Two side plates hold the bearings of a robot's flip wrist, and this is the front one. The bearing's axis is the datum, with x to the right and z up. The plate bolts to the side of a wrist block that spans x -69 to 77 and z 123 to 185. The block has M6 threads at x -45, 15 and 67, each at z 138 and 166, a round 6 mm pin at -59, 152 and a diamond pin at 67, 152. Another plate lies on top of the block and juts out over this one as far right as x 10. Two M8 screw heads hang from it at x -51.5 and -15.5, 17 to 30 mm out from the block's side and down to z 175.4. They are in place before this plate goes on.

The bearing is 42 mm across and 12 mm wide, and starts 2 mm out from the block's side. Its cover takes three M4 on a 52 mm circle. A stop bolt at x 50 should be visible. The swinging gripper flange stays 102 mm from the axis. Loads are 1.1 kN upward, 1.35 kN downward and 540 N sideways. Forty a year.

Bearing seat and pin holes must agree closely, so I mill the plate from 6061-T6 and make both in the same clamping. Aluminium keeps the moving wrist light.

The plate is 15 mm thick. The sideways load bends it most where it leaves the block: 540 N x 123 mm = 66 N m, about 12 MPa. An 8 mm wide rib makes it 19 mm thick just above that line.

The 42 mm seat is 13 mm deep and ends on a 2 mm lip with a 37 mm hole, which stops the outer ring. The last millimetre is for the cover's spigot. The round pin places the plate and the diamond pin only stops it turning, so both holes can be plain 6 mm reamed ones. Friction under six M6 screws carries the load.

A 14 x 44 mm window shows the stop bolt. The lower corners lie within 80 mm of the axis, clear of the flange.

The upper left edge is stepped down to z 174, so that the plate slides in under the two M8 heads, which then hang in front of it. The rest of the top edge lies at z 184.5, 0.5 mm below the top of the block. Level with the block, at z 185, it would touch the plate above it from x 8 to 10, with no gap for tolerance.

CAD program (CadQuery, mm):

```python
"""Front cheek."""

import math
import cadquery as cq

CLEARANCE = {3: 3.4, 4: 4.5, 5: 5.5, 6: 6.6, 8: 9, 10: 11, 14: 15.5}
LEAD_IN = 0.5
PROFILE_Z = 750
END_PLATE_T = 20
WRIST_X = 545
WRIST_Z = 545
WRIST_TOP = PROFILE_Z - END_PLATE_T
WRIST_LEFT, WRIST_RIGHT, WRIST_HEAD_W, WRIST_HEAD_H = 476, 622, 68, 62
WRIST_CHEEK_T, WRIST_NOSE, CHEEK_RIB_W, CHEEK_RIB_H, CHEEK_WINDOW = 15, 42, 8, 4, (586, 700)
CHEEK_DROP, CHEEK_DROP_X = 11, 540  # a step in the upper left edge, which passes under two M8 screw heads
CHEEK_GAP = 0.5  # from the rest of the top edge to the plate above it
WRIST_CHEEK_SCREWS = [(x, WRIST_TOP - down) for x in (500, 560, 612) for down in (19, 47)]
CHEEK_DOWELS = [(x, WRIST_TOP - 33) for x in (486, 612)]
BEARING_D = 42
BEARING_Y = 36
BEARING_SHOULDER = 37
CAP_CIRCLE = 52
CAP_SCREWS = [(CAP_CIRCLE / 2 * math.cos(math.radians(a)), CAP_CIRCLE / 2 * math.sin(math.radians(a))) for a in (30, 150, 270)]
DOWEL_D = 6


def block(x0, x1, y0, y1, z0, z1):
    return cq.Workplane("XY").box(x1 - x0, y1 - y0, z1 - z0, centered=False).translate((x0, y0, z0))


def rounded(length, width, radius, centre, height):
    return cq.Workplane("XY").center(*centre).rect(length, width).extrude(height).edges("|Z").fillet(radius)


def make_front_cheek():
    """Lies with its block side on z = 0 and its bearing seat up, so y here is the brief's z."""
    left, right, step, top = WRIST_LEFT - WRIST_X, WRIST_RIGHT - WRIST_X, CHEEK_DROP_X - WRIST_X, WRIST_TOP - WRIST_Z
    neck, nose, seat = top - WRIST_HEAD_H, WRIST_NOSE, BEARING_Y - WRIST_HEAD_W / 2
    corners = [(step + CHEEK_DROP - CHEEK_GAP, top - CHEEK_GAP), (step, top - CHEEK_DROP), (left, top - CHEEK_DROP), (left, neck), (-nose - 8, neck - 25), (-nose - 8, -20), (-22, -nose), (right - 10, -nose), (right - 10, neck - 15), (right, neck), (right, top - CHEEK_GAP)]
    cheek = cq.Workplane("XY").polyline(corners).close().extrude(WRIST_CHEEK_T + CHEEK_RIB_H).edges("|Z").fillet(6)
    for y0, y1 in ((-nose, neck), (neck + CHEEK_RIB_W, top)):  # a rib stays between
        cheek = cheek.cut(block(-right, right, y0, y1, WRIST_CHEEK_T, WRIST_CHEEK_T + CHEEK_RIB_H))
    cheek = cheek.cut(rounded(30, 36, 6, (CHEEK_WINDOW[0] - WRIST_X, CHEEK_WINDOW[1] - WRIST_Z), WRIST_CHEEK_T))
    cheek = cheek.cut(rounded(14, 44, 6, (46, 56), WRIST_CHEEK_T))  # window on the stop bolt
    cheek = cheek.cut(cq.Workplane("XY").circle(BEARING_SHOULDER / 2).extrude(seat))
    cheek = cheek.cut(cq.Workplane("XY", origin=(0, 0, seat)).circle(BEARING_D / 2).extrude(WRIST_CHEEK_T))

    screws = [(x - WRIST_X, z - WRIST_Z) for x, z in WRIST_CHEEK_SCREWS]
    dowels = [(x - WRIST_X, z - WRIST_Z) for x, z in CHEEK_DOWELS]
    for points, d in ((screws, CLEARANCE[6]), (dowels, DOWEL_D), (CAP_SCREWS, 4)):
        cheek = cheek.cut(cq.Workplane("XY").pushPoints(points).circle(d / 2).extrude(WRIST_CHEEK_T))

    # lead-ins of the bearing seat and the reamed dowel holes
    for d, z in ((BEARING_D, WRIST_CHEEK_T), (DOWEL_D, 0)):
        cheek = (
            cheek.edges("%CIRCLE")
            .filter(lambda e: abs(e.radius() - d / 2) < 0.01 and abs(e.Center().z - z) < 0.01)
            .chamfer(LEAD_IN)
        )
    return cheek


result = make_front_cheek()
```
